This load terminal of a 125 A breaker pole must also warm the bimetal that trips it: about 5 W at rated current. We need 4,000 a year.

Take y from the breaker's middle toward its load end, z from its back.

- A bed at z = 7, from y = 24 to 51, carries the terminal. An M4 x 8 screw comes through it from behind at y = 39.5 and enters 4.5 mm beyond the bed.
- Two copper braids, 5.8 across, are welded on at y = 36, z = 10.
- The bimetal, 16 wide, is welded on at y = 54, from z = 13 up. A magnet yoke, 21 wide inside, is brazed on behind it at y = 57.
- The case's wall has a slot 18.6 wide, with its floor at z = 21.
- A copper link lies on the terminal at z = 24 from y = 65 outward, with an M8 bolt at y = 75.

The line end has equal seats, for 4,000 copper terminals a year.

A terminal that heats on purpose needs a resistance alloy. From the middle of the braids to the link the current runs some 39 mm through 18 x 3 = 54 mm². In manganin that is 0.43 µΩ·m x 39 mm / 54 mm² = 0.31 mΩ, and 0.31 mΩ x 125² = 4.8 W. The screw's hole adds a little. Copper would give 0.2 W. Manganin's resistance also hardly changes as it warms, so the trip's setting holds.

The shape is a Z: a foot on the bed, a riser for bimetal and yoke, and a pad for the link. Between its bends the riser keeps 5 mm flat for the weld. The width of 18 passes the wall's slot and leaves 1.5 on each side inside the yoke. Three millimetres hold four turns of the M4 screw.

Since the line end's seats are equal, one progressive die can stamp this part and the copper terminals. The foot's last 9 mm, beyond the braids, carry no current. Silver plating keeps the bolted joint's resistance low.

CAD program (build123d, mm):

```python
"""Main heater. The load terminal: a Z in resistance alloy, shaped like the line end's copper terminal. Its 0.33 milliohm give the bimetal 5 W at the rated current."""

from math import atan2, cos, degrees, radians, sin
from build123d import *

M4 = 4


def turned(point, angle, about=(0, 0)):
    x, y, a = point[0] - about[0], point[1] - about[1], radians(angle)
    return about[0] + x * cos(a) - y * sin(a), about[1] + x * sin(a) + y * cos(a)


def polar(start, length, angle):
    return turned((start[0] + length, start[1]), angle, start)


def heading(a, b):
    return degrees(atan2(b[1] - a[1], b[0] - a[0]))


TERMINAL_Y = 75
TERMINAL_TOP = 24
TERMINAL_HOLE = 8.4
MAIN_STRAP_W, MAIN_STRAP_T, MAIN_STRAP_Z, MAIN_STRAP_TOE, MAIN_RISER, MAIN_STRAP_SCREW = 18, 3, 7, 24, 54, 39.5


def outline(*corners):
    """A polygon; a corner (x, y, r) is rounded."""
    with BuildSketch() as sketch:
        Polygon(*[c[:2] for c in corners], align=None)
        for x, y, r in (c for c in corners if len(c) == 3):
            fillet(sketch.vertices().sort_by_distance((x, y, 0))[0], r)
    return sketch.sketch


def strip(t, *line, radius=1):
    """The section of sheet that is bent along a middle line, with an inside radius of so many thicknesses."""
    ways = [heading(a, b) for a, b in zip(line, line[1:])]
    left, right = [], []
    for point, before, after in zip(line, ways[:1] + ways, ways + ways[-1:]):
        bend = (after - before + 180) % 360 - 180
        for edge, side in ((left, 1), (right, -1)):
            corner = polar(point, t / 2 / cos(radians(bend / 2)), before + bend / 2 + 90 * side)
            edge.append((*corner, t * (radius if bend * side > 0 else radius + 1)) if bend else corner)
    return outline(*right, *left[::-1])


mid = MAIN_STRAP_T / 2
foot, pad = MAIN_STRAP_Z + mid, TERMINAL_TOP - mid
with BuildPart() as terminal:
    with BuildSketch(Plane.YZ):
        add(strip(MAIN_STRAP_T, (MAIN_STRAP_TOE, foot), (MAIN_RISER + mid, foot), (MAIN_RISER + mid, pad), (TERMINAL_Y + 9, pad)))
    extrude(amount=MAIN_STRAP_W / 2, both=True)
    with Locations((0, TERMINAL_Y)):
        Hole(TERMINAL_HOLE / 2)
    with Locations((0, MAIN_STRAP_SCREW)):
        Hole(M4 / 2)

result = terminal.part
```
